Three drains in a solvent bench each need a pipe that brings them forward to a hand valve near the doors.

At the top, a vertical 19.05 mm tail ends in a compression union. At the bottom, the valve's upper port is also vertical and also takes a 19.05 mm compression end. From the upper pipe end to the lower one it is 153 mm down, 251 mm forward and 77 mm sideways. Two valves lie to the right of their drain and one to the left. Each fitting's nut covers the last 24 mm of pipe, which must be straight and round.

Acetone, isopropanol and NMP run through by gravity at up to 0.06 bar, and nothing may stay behind in the pipe. The pipe also earths the tank. It should come off with spanners. Yearly need: 120.

Both ends are vertical, so a pipe bent in one plane can be turned in its fittings to point left or right. One part then serves all three drains. Its reach is √(251² + 77²) = 262.5 mm.

I use 19.05 × 1.6 mm tube in 316L, which suits the fittings and the solvents and conducts to earth. At 0.06 bar the wall is hardly loaded; it is there for the ferrules to grip.

Two bends of 40 mm radius, about twice the diameter, suit a tube bender. Each turns 86.3 degrees instead of 90, so the middle run falls 17 mm over its length, or 3.7 degrees, and drains itself. The corners lie 68 mm from the pipe's ends. A bend takes 37.5 mm of that and leaves 30.5 mm straight, enough for the 24 mm under the nut.

CAD program (OpenSCAD, mm):

```openscad
// Feed pipe.

$fn = 96;

SHEET = 1.5;
TOE_Y = 105;
TUBE = 38;
RAIL_Y = TOE_Y + SHEET + TUBE / 2;
DRAIN_Y = 440;
BOSS_H = 16;
BOSS_SOCKET = 8;
BASIN_Z = 519;
PIPE_D = 19.05;
PIPE_WALL = 1.6;
PIPE_R = 40;
VALVE_Z = 270;
VALVE_SEAT = 25;
UNION_STOP = 5;
SPOOL_L = 58;
FEED_END = 68;
SWING = 77;
STAY = [70, 35, 275];
VALVE_Y = RAIL_Y + TUBE / 2 + STAY[1] + PIPE_D / 2;
TAIL_Z = BASIN_Z - BOSS_H + BOSS_SOCKET - SPOOL_L;
FEED_RUN = norm([SWING, DRAIN_Y - VALVE_Y]);
FEED_DROP = TAIL_Z - UNION_STOP - VALVE_Z - VALVE_SEAT;

SLOPE_DROP = FEED_DROP - 2 * FEED_END;
SLOPE = atan2(SLOPE_DROP, FEED_RUN);    // fall of the long run, degrees
SLOPE_L = norm([FEED_RUN, SLOPE_DROP]); // corner to corner
TURN = 90 - SLOPE;                      // angle of each bend
SETBACK = PIPE_R * tan(TURN / 2);       // corner to start of bend
eps = 0.01;

// Upright end and its bend, from the origin down; extra lengthens the open end
module end_and_bend(r, extra) {
    straight = FEED_END - SETBACK;
    translate([0, 0, -straight - eps])
        cylinder(r = r, h = straight + eps + extra);
    translate([PIPE_R, 0, -straight])
        rotate([90, 0, 0])
            rotate([0, 0, 180])
                rotate_extrude(angle = TURN)
                    translate([PIPE_R, 0])
                        circle(r);
}

// Solid rod along the whole feed line
module feed_line(r, extra = 0) {
    end_and_bend(r, extra);
    translate([0, 0, -FEED_END])
        rotate([0, 90 + SLOPE, 0])
            translate([0, 0, SETBACK - eps])
                cylinder(r = r, h = SLOPE_L - 2 * SETBACK + 2 * eps);
    translate([FEED_RUN, 0, -FEED_DROP])
        rotate([0, 180, 0])
            end_and_bend(r, extra);
}

difference() {
    feed_line(PIPE_D / 2);
    feed_line(PIPE_D / 2 - PIPE_WALL, extra = 1);
}
```
